A small tabletop robot is top-heavy and needs weight low in its round base. The weight lies on the flat floor among parts that are already placed. Positions are x, y from the base's centre, in mm.

- Add at least 180 g.
- Stay within 4 mm above the floor; a speaker box hangs over the front.
- Clear four 12 mm pillars at (±57, ±29).
- Clear 7 mm standoffs at (±18.5, -29), (±46.5, -29), (±18.5, 38) and (±46.5, 38), and 8 mm ones at (±28, -47).
- Clear two motor rails, x 7.5 to 14.2 on each side, y -36 to -4.5.
- Leave a way on the floor for a motor lead from (0, -23) to (4, 8).
- The floor has three 3.4 mm holes for M3 screws from below, on a 46 mm circle at 90, 210 and 330 degrees.
- Dry indoor air; three a year.

180 g in a 4 mm space calls for a dense sheet. Mild steel 3 mm thick, laser-cut, leaves 1 mm under the speaker box. A disc of 115 mm passes the pillars with 0.45 mm to spare. After the cut-outs about 8,700 mm² remain, and 8,700 × 3 mm × 7.85 g/cm³ gives 0.20 kg.

The two inner standoffs at the rear pass through holes with 0.5 mm of room all round. The two at the front stand in the ends of a cross-slot with the same room, so all four also locate the plate. Those near the edge get open notches, which leave no thin bridges at the rim. One rectangular window clears both motor rails by 0.8 mm, and a 12 mm slot runs on from it for the lead.

The three screw holes are tapped M3 in the plate itself. Six turns of thread in 3 mm hold a weight of 2 N easily, and no nuts are needed. Zinc plating keeps the cut steel from rusting.

The part in CadQuery (millimetres):

```python
"""Ballast."""

import math
import cadquery as cq

BOSS_D = 8
BALLAST_D, BALLAST_T, BALLAST_PCD = 115, 3, 46
BALLAST_WAY, BALLAST_WAY_W = ((0, -23), (4, 8)), 12  # the yaw servo's lead lies in this slot
RAIL_X = (7.5, 14.2)
RAIL_Y = (-36, -4.5)
STANDOFF_D = 7
BOARD_HOLES = [(x, y) for x in (18.5, 46.5) for y in (-29, 38)]
CUP_EARS = [(-28, -47), (28, -47)]


def ring(diameter, angles):
    return [(diameter / 2 * math.cos(math.radians(a)), diameter / 2 * math.sin(math.radians(a))) for a in angles]


BALLAST_SCREWS = ring(BALLAST_PCD, (90, 210, 330))
STANDOFFS = [(side * x, y) for side in (1, -1) for x, y in BOARD_HOLES]


def slot(start, end, width):
    """A slot through the ballast, with its end arcs centred on start and end."""
    dx, dy = end[0] - start[0], end[1] - start[1]
    return (
        cq.Workplane("XY")
        .center((start[0] + end[0]) / 2, (start[1] + end[1]) / 2)
        .slot2D(math.hypot(dx, dy) + width, width, math.degrees(math.atan2(dy, dx)))
        .extrude(BALLAST_T)
    )


def ballast():
    """A disc with room for the yaw servo's rails and for the standoffs, which also locate it."""
    body = cq.Workplane("XY").circle(BALLAST_D / 2).extrude(BALLAST_T)
    for x, y in STANDOFFS + CUP_EARS:
        if math.hypot(x, y) < BALLAST_D / 2 - 8:
            body = body.cut(cq.Workplane("XY").center(x, y).circle(STANDOFF_D / 2 + 0.5).extrude(BALLAST_T))
        else:
            body = body.cut(slot((x, y), (1.2 * x, 1.2 * y), BOSS_D + 2))
    body = body.cut(slot(*BALLAST_WAY, BALLAST_WAY_W))
    rails = (
        cq.Workplane("XY")
        .center(0, sum(RAIL_Y) / 2)
        .rect(2 * RAIL_X[1] + 1.6, RAIL_Y[1] - RAIL_Y[0] + 1.6)
        .extrude(BALLAST_T)
        .edges("|Z")
        .fillet(1)
    )
    standoff_way = (
        cq.Workplane("XY")
        .center(0, BOARD_HOLES[0][1])
        .rect(2 * BOARD_HOLES[0][0], STANDOFF_D + 1)
        .extrude(BALLAST_T)
    )
    return body.cut(rails).cut(standoff_way)


screws = cq.Workplane("XY").pushPoints(BALLAST_SCREWS).circle(3 / 2).extrude(BALLAST_T)

result = ballast().cut(screws)
```
